- An M8 eye bolt holds the upper end of a breaker's opening spring. This part holds the eye bolt, in the corner between the frame's back wall and its left side wall.
- Both walls are upright 3 mm mild steel sheet, at right angles. The bolt's axis is upright too, 14 mm from the back wall and 35 mm from the side wall.
- The eye hangs below. A nut, 13 mm across flats, seats 22 mm above the eye's centre and is turned to set the opening speed; a lock nut is tightened from underneath.
- The spring pulls down, leaning 10 to 15 degrees forward, with 430 N in the open breaker and 800 N in the closed one, for 10,000 operations.
- The frame is coated after welding and stands in dusty, sometimes damp rooms.
- Yearly need: 2,000.

With two walls at hand, a flat plate across their corner is enough, and it needs no fold. I laser-cut it from 6 mm S235, weld it to both walls and coat it with the frame.

It measures 28 x 49 mm. The 9 mm hole lies 14 mm from the edge on the back wall and 35 mm from the edge on the side wall. The free corner is rounded at 14 mm about the hole, which leaves a rim outside the nut. The opposite corner, where the walls meet, is cut off by 5 mm.

If the back wall's weld carried everything, its 44 mm edge would see at most 800 N x 14 mm / (44 x 6² / 6) = 42 MPa. That is low for a load that comes 10,000 times, and the side weld helps. At 3 mm thickness it would be four times as much, 170 MPa.

CAD program (CadQuery, mm):

```python
"""Spring bracket, drawn about the eye bolt's axis: x runs forward from the back wall, y away from the side wall, z up from the underside."""

import math
import cadquery as cq

CLEAR = {3: 3.4, 4: 4.5, 5: 5.5, 6: 6.6, 8: 9, 10: 11, 12: 13}
SHEET = 3
BACK_X = 143
SIDE_Y = 270  # inner face of the side plates
CORNER_CUT = 5
WALL = 6
OPENING_Y = -235
OPENING_ANCHOR = (160, 345)  # x and z of the eye's centre in the breaker's own axes; the bolt's nut sets the opening speed
EYE_BOLT_M = 8

back, side = BACK_X + SHEET - OPENING_ANCHOR[0], -SIDE_Y - OPENING_Y
result = (
    cq.Workplane("XY")
    .moveTo(back, -back)
    .lineTo(back, side + CORNER_CUT)
    .lineTo(back + CORNER_CUT, side)
    .lineTo(-back, side)
    .lineTo(-back, 0)
    .threePointArc((-back * math.sqrt(0.5), -back * math.sqrt(0.5)), (0, -back))
    .close()
    .moveTo(0, 0)
    .circle(CLEAR[EYE_BOLT_M] / 2)
    .extrude(WALL)
)
```
